Where the rolling camera head's spindle enters a pipe crawler's nose, we need a part that carries the shaft seals and keeps the bearings in.

Zero is the nose face. The nose has a 32 mm bore with six M3 threads round it on a 38 mm circle. The front bearing's outer ring, 32 mm across, starts 5 mm deep. The spindle is 22 mm across as far as 10 mm ahead of the nose, where it steps up to 25 mm. Two lip seals, 22 × 28 × 4, sit back to back, one against gas inside and one against water outside.

Gas at 1.5 bar pushes the spindle out with about 57 N, and that force arrives through the bearing's outer ring. Outside is sewage, down to 10 m. 200 a year.

Seals, bore and bearing must share one centre line, so the part is turned from 6061-T6 bar, with seal bore and spigot cut to the same axis.

A spigot 31.96 mm across enters the nose by 5 mm and meets the bearing's outer ring, so it holds the bearings against the 57 N as well. The seal bore is 28 mm across and 8.5 mm deep, enough for both seals. It starts inside the flange, which keeps the part short.

Only 2 mm of wall lies between seal bore and spigot. The O-ring there is therefore a thin one of 1 mm cord, in a groove that leaves 1.25 mm.

The flange is 46 mm across and 4 mm thick, with six M3 holes. A 25 mm collar in front matches the spindle's step and stops 0.5 mm short of it, which keeps coarse grit from the seals. Scallops in its rounded foot make room for the screw heads. The aluminium is left bare, so pitting needs watching.

The part in CadQuery (millimetres):

```python
"""Neck flange."""

import cadquery as cq

CLEAR = {2: 2.4, 2.5: 2.9, 3: 3.4, 4: 4.5}
LEAD = 0.5  # lead-in chamfers
PLAY = 0.04  # comes off a spigot
THIN_GROOVE = 1.4
THIN_DEPTH = 0.75
NECK_FLANGE_D, NECK_FLANGE_T, NECK_PCD, NECK_COLLAR, NECK_BLEND, NECK_SCALLOP = 46, 4, 38, 5.5, 5, 7
NECK_D = 25
PAN_BEARING = (20, 32, 7)  # 6804
PAN_SEAL, PAN_SEAL_AT, NECK_RING_AT = (22, 28, 4), -3.5, 2.2  # two seals, back to back
PAN_BEARING_AT = (5, 23.5)

spigot, front, bore = (PAN_BEARING[1] - PLAY) / 2, -NECK_FLANGE_T, PAN_SEAL[0] / 2 + 0.25
end, collar = PAN_BEARING_AT[0], NECK_D / 2
rim, seat = NECK_FLANGE_D / 2, PAN_SEAL[1] / 2
root = PAN_BEARING[1] / 2 - THIN_DEPTH

flange = (
    cq.Workplane("XZ")
    .moveTo(bore, front - NECK_COLLAR)
    .lineTo(collar, front - NECK_COLLAR)
    .lineTo(collar, front - NECK_BLEND)
    .tangentArcPoint((NECK_BLEND, NECK_BLEND))
    .lineTo(rim - 1, front)
    .tangentArcPoint((1, 1))
    .lineTo(rim, 0)
    .lineTo(spigot, 0)
    # O-ring groove
    .lineTo(spigot, NECK_RING_AT - THIN_GROOVE / 2)
    .lineTo(root, NECK_RING_AT - THIN_GROOVE / 2)
    .lineTo(root, NECK_RING_AT + THIN_GROOVE / 2)
    .lineTo(spigot, NECK_RING_AT + THIN_GROOVE / 2)
    .lineTo(spigot, end - LEAD)
    .lineTo(spigot - LEAD, end)
    .lineTo(seat + 0.3, end)
    .lineTo(seat, end - 0.3)
    .lineTo(seat, PAN_SEAL_AT)
    .lineTo(bore, PAN_SEAL_AT)
    .close()
    .revolve(360, (0, 0, 0), (0, 1, 0))
)

screw_holes = (
    cq.Workplane("XY")
    .polarArray(NECK_PCD / 2, 30, 360, 6)
    .circle(CLEAR[3] / 2)
    .extrude(-NECK_FLANGE_T)
)
scallops = (
    cq.Workplane("XY", origin=(0, 0, front))
    .polarArray(NECK_PCD / 2, 30, 360, 6)
    .circle(NECK_SCALLOP / 2)
    .extrude(-NECK_COLLAR)
)

result = flange.cut(screw_holes).cut(scallops)
```
